Where the worm shaft of a grinding machine's work drive leaves its gear housing, a cap must hold the bearing and keep the oil in; the shaft's axis lies 37 mm below the oil level. From the face of the housing's 66 mm boss, a 42 mm bore leads 5 mm in to a 6004 bearing (20 x 42 x 12), three M4 tapped holes lie on a 53 mm circle, and a belt pulley turns 17 mm outside. The shaft is 20 mm thick there, runs at up to 3,500 rpm in a 20 x 30 x 5 lip seal, and thrusts outward with up to 2,400 N (6 N m on a 16 mm lead, losses neglected). Yearly need: 40.

One turned piece does both jobs. A spigot of 41.95 mm centres it in the bearing's bore and reaches 5 mm in, just to the outer ring. Its end is recessed to 36 mm, so it touches only that ring and stays clear of the turning one. The full thrust presses the remaining land with 2,400 N / 299 mm² = 8 MPa.

The shaft leaves below the oil level, so a plain gap would leak. The flange therefore has a 30 mm seat, 5 mm deep, for the lip seal. A 2 mm web with a 22 mm hole stands behind the seal and clears the shaft by 1 mm.

The joint between flange and boss lies below the oil level too. Metal on metal, it would let oil that passes the bearing weep out round the spigot and through the screw holes. So both faces are degreased at fitting, and the flange's is coated thinly with liquid sealant, all round the screw holes and clear of the bearing. The sealant must cure before the housing is filled, and be renewed whenever the cap has been off.

The flange is 63 mm across, within the boss, and 5 mm thick. With 4 mm screw heads on it, 8 mm remain to the pulley.

C45 bar suits 40 a year: there is no casting to pay for, and spigot and seal seat are turned on one axis. Blackening protects it lightly outside.

The part in build123d (millimetres):

```python
"""Worm cap."""

from math import cos, radians, sin
from build123d import *

BEARING_CAP_SCREWS = (53, 3, 60)
CLEARANCE = {3: 3.4, 4: 4.5, 5: 5.5, 6: 6.6, 8: 9, 10: 11, 12: 13.5, 16: 17.5}
ADD = Mode.ADD
CUT = Mode.SUBTRACT
FORE = (1, 0, 0)
RIGHT = (0, 1, 0)
UP = (0, 0, 1)


def polar(r, angle, centre=(0, 0)):
    return centre[0] + r * cos(radians(angle)), centre[1] + r * sin(radians(angle))


def ring_of(d, count, start=0, centre=(0, 0)):
    return [polar(d / 2, start + 360 * k / count, centre) for k in range(count)]


def across(axis, station):
    """The sketch plane square to an axis; its coordinates are (y, z), (x, z) or (x, y)."""
    return {"X": Plane.YZ.offset(station), "Y": Plane.XZ.offset(-station), "Z": Plane.XY.offset(station)}[axis]


def outline(plane, corners):
    """A polygon of (u, v) or (u, v, radius) corners."""
    with BuildSketch(plane) as sketch:
        Polygon(*[c[:2] for c in corners], align=None)
        for u, v, *radius in corners:
            if radius and radius[0]:
                fillet(sketch.vertices().sort_by_distance((u, v, 0))[0], radius[0])
    return sketch.sketch


def push(sketch, axis, span, mode=ADD):
    extrude(sketch, amount=span[1] - span[0], dir={"X": FORE, "Y": RIGHT, "Z": UP}[axis], mode=mode)


def rounds(axis, span, d, *places, mode=ADD):
    with BuildSketch(across(axis, span[0])) as sketch:
        with Locations(*(places or [(0, 0)])):
            Circle(d / 2)
    push(sketch.sketch, axis, span, mode)


def bores(axis, span, d, *places):
    rounds(axis, span, d, *places, mode=CUT)


def turned(corners, mode=ADD, axis=Location()):
    """A solid of revolution from (radius, station) corners."""
    revolve(outline(Plane.XZ, corners).moved(axis), Axis.Z.located(axis), mode=mode)


def stepped(start, *steps, bore=0, edge=0.5, mode=ADD, axis=Location()):
    """A shaft or ring from (diameter, end) steps, with its two ends chamfered."""
    corners, z = [], start
    for d, end in steps:
        corners += [(d / 2, z), (d / 2, end)]
        z = end
    if edge:
        first, last = corners[0][0], corners[-1][0]
        corners = [(first - edge, start), (first, start + edge), *corners[1:-1], (last, z - edge), (last - edge, z)]
    turned([(bore / 2, start), *corners, (bore / 2, z)], mode, axis)


def bearing_cap(bore):
    with BuildPart() as cap:
        stepped(-5, (41.95, 0), (63, 5), bore=bore)
        bores("Z", (-5, -2), 36)
        bores("Z", (0, 5), CLEARANCE[4], *ring_of(*BEARING_CAP_SCREWS))
    return cap.part


with BuildPart() as cap:
    add(bearing_cap(22))  # below the oil level: flange bedded in liquid sealant
    bores("Z", (0, 5), 30)

result = cap.part
```
